One eyepiece of a binocular head swings on this arm. The datum is the hinge axis at the face of the neighbouring arm; heights go toward the eye. The hinge is a bush with a 21.96 mm journal, 6.1 mm long, and a 32 mm head; under the head a wave washer, 26.8 mm across and 0.7 mm high, presses with 80 N. A 3 mm pin, 15 mm off the axis, stands 1.8 mm proud of the face and must limit the swing to 72°. A 20 x 20 mm rhomboid prism shifts the beam 39 mm sideways; it lies at heights 9 to 29 and is bonded in place. An eyepiece cap is screwed on at height 31. A 1 mm cover lies on the arm's flat inner side, over the hole for the adhesive; two M2 screws hold it, at heights −26.5 and 23.5, and their heads stand 2 mm above it. The arm's outer end must reach down to −37.7 to match its neighbour. With the arms closed, their sides may come no nearer than 3.5 mm to the middle plane. Users push with about 7 N; 1,000 a year.

The prism must lie square to the hinge, and the arm must swing without shake. I mill it from a block of aluminium 6061-T6, half from each end, and anodise it.

The hinge is a 6 mm web with a 22 mm bore. The journal is 0.1 mm longer, and a 0.6 mm recess makes up the washer's 0.7 mm gap. A 33 mm bore above gives the bush's head room. On the web's face an arc slot, 3.2 mm wide and 2.2 mm deep, stops the pin.

The prism's pocket is 20.1 mm wide, so its side walls line the prism up. It runs 3.5 mm past the prism at both ends (the prism's sharp outer edge is bevelled by 0.5 mm), where the cutter's 3.2 mm corner radii stay clear of the glass. An 8 mm side hole lets adhesive in.

The flat inner side lies 4.0 mm from the middle plane when closed. The outer end, 20 mm in radius, runs down to −37.7, and a slanted facet trims its lower corner.

The part in OpenSCAD (millimetres):

```openscad
// Left arm. The brief's datum lies at z = ARMS_SPLIT, so its heights are z - 180.

$fn = 96;
eps = 0.01;

EYE_R = 39;
EYE_SHUT = 38;
EYE_WIDE = 74;
KNUCKLE_R = 19;
BOSS_R = 20;
STOP_R = 15;
ARMS_AT = 142;
ARMS_SPLIT = 180;
ARMS_END = 211;
WEB = 6;
LEFT_PRISM = 20;
INNER = EYE_R * sin(EYE_SHUT) - BOSS_R;  // the arms' inner faces, from the hinge
CAP_SCREWS = [[22, 14], [40, -19.5]];
SIDE_AT = 34;
SIDE_SCREWS = [[4.5, 25], [4.5, -25]];

// A hole that goes down from the origin; head: a counterbore's size and depth.
module hole(d, depth, head = [0, 0]) {
    translate([0, 0, -depth]) cylinder(d = d, h = depth + eps);
    if (head[0] > 0)
        translate([0, 0, -head[1]]) cylinder(d = head[0], h = head[1] + eps);
}

// The middle of the eyepiece arm's flat inner face. The arm reaches along +x.
module inner_face() {
    rotate(EYE_SHUT)
        translate([SIDE_AT, -INNER, (ARMS_AT + ARMS_END) / 2 + 2])
            rotate([-90, 0, 0]) children();
}

function shut(t, n) = [
    t * cos(EYE_SHUT) + n * sin(EYE_SHUT),
    t * sin(EYE_SHUT) - n * cos(EYE_SHUT)
];

module arm_outline() {
    lean = (BOSS_R - KNUCKLE_R) / EYE_R;
    outward = [-lean, -sqrt(1 - lean * lean)];
    corner_r = 5;
    turn = 90 - atan((50.4 - 48) / (BOSS_R - 3));

    circle(KNUCKLE_R);
    translate([EYE_R, 0]) circle(BOSS_R);
    hull() {
        polygon([
            outward * KNUCKLE_R,
            shut(0, INNER),
            shut(50.4, INNER + BOSS_R - 3),
            [EYE_R, 0] + outward * BOSS_R
        ]);
        // rounded tip of the inner face
        rotate(EYE_SHUT)
            translate([48 - corner_r * tan(turn / 2), -INNER - corner_r])
                circle(corner_r);
    }
}

// Fills the corner between the knuckle and the inner face.
module knuckle_fillet(r = 6.5) {
    y = r - INNER;
    x = sqrt(pow(KNUCKLE_R + r, 2) - y * y);
    rotate(EYE_SHUT)
        difference() {
            polygon([[0, 0], [x, y], [x, -INNER - 1], [0, -INNER - 1]]);
            translate([x, y]) circle(r);
        }
}

module arm_plan(knuckle) {
    if (knuckle) {
        arm_outline();
        knuckle_fillet();
    } else {
        difference() {
            arm_outline();
            circle(KNUCKLE_R + 0.5);
            square([18, 60], center = true);
        }
    }
}

module stop_slot(z, start, sweep, r = STOP_R) {
    width = 3.2;
    height = 2.2 + eps;
    translate([0, 0, z - eps]) {
        rotate(start + 0.3)
            rotate_extrude(angle = sweep - 0.6)
                translate([r - width / 2, 0]) square([width, height]);
        for (a = [start + 0.3, start + sweep - 0.3])
            rotate(a) translate([r, 0, 0]) cylinder(d = width, h = height);
    }
}

module eyepiece_arm(start, knuckle) {
    difference() {
        union() {
            translate([0, 0, start])
                linear_extrude(ARMS_END - start) arm_plan(false);
            translate([0, 0, knuckle[0]])
                linear_extrude(knuckle[1] - knuckle[0]) arm_plan(true);
        }
        // sloping facet
        translate([EYE_R + 11, 0, ARMS_AT])
            rotate([0, 108, 0])
                translate([-45, -45, 0]) cube([90, 90, 20]);
        for (s = CAP_SCREWS)
            translate([s[0], -s[1], ARMS_END]) hole(2.5, 8);
        inner_face() {
            for (s = SIDE_SCREWS)
                translate(s) hole(2, 6);
            translate([-3, -19]) hole(8, 15);  // to bond the prism
        }
    }
}

// Its side walls line the prism up
module prism_pocket(size, z0, z1) {
    r = 3.2;
    x0 = -size / 2 - 3.5;
    x1 = EYE_R + size / 2 + 3;
    y1 = size / 2 + 0.05;
    translate([0, 0, z0])
        linear_extrude(z1 - z0 + eps)
            hull()
                for (x = [x0 + r, x1 - r], y = [-y1 + r, y1 - r])
                    translate([x, y]) circle(r);
}

difference() {
    eyepiece_arm(ARMS_AT + 0.3, [ARMS_SPLIT, ARMS_END]);
    prism_pocket(LEFT_PRISM, ARMS_END - LEFT_PRISM - 2, ARMS_END);
    translate([0, 0, ARMS_END]) hole(33, ARMS_END - ARMS_SPLIT - WEB);
    translate([0, 0, ARMS_SPLIT + WEB]) {
        hole(22, WEB + eps, [27.2, 0.6]);
    }
    stop_slot(ARMS_SPLIT, 180 + 2 * EYE_SHUT, 2 * (EYE_WIDE - EYE_SHUT));
}
```
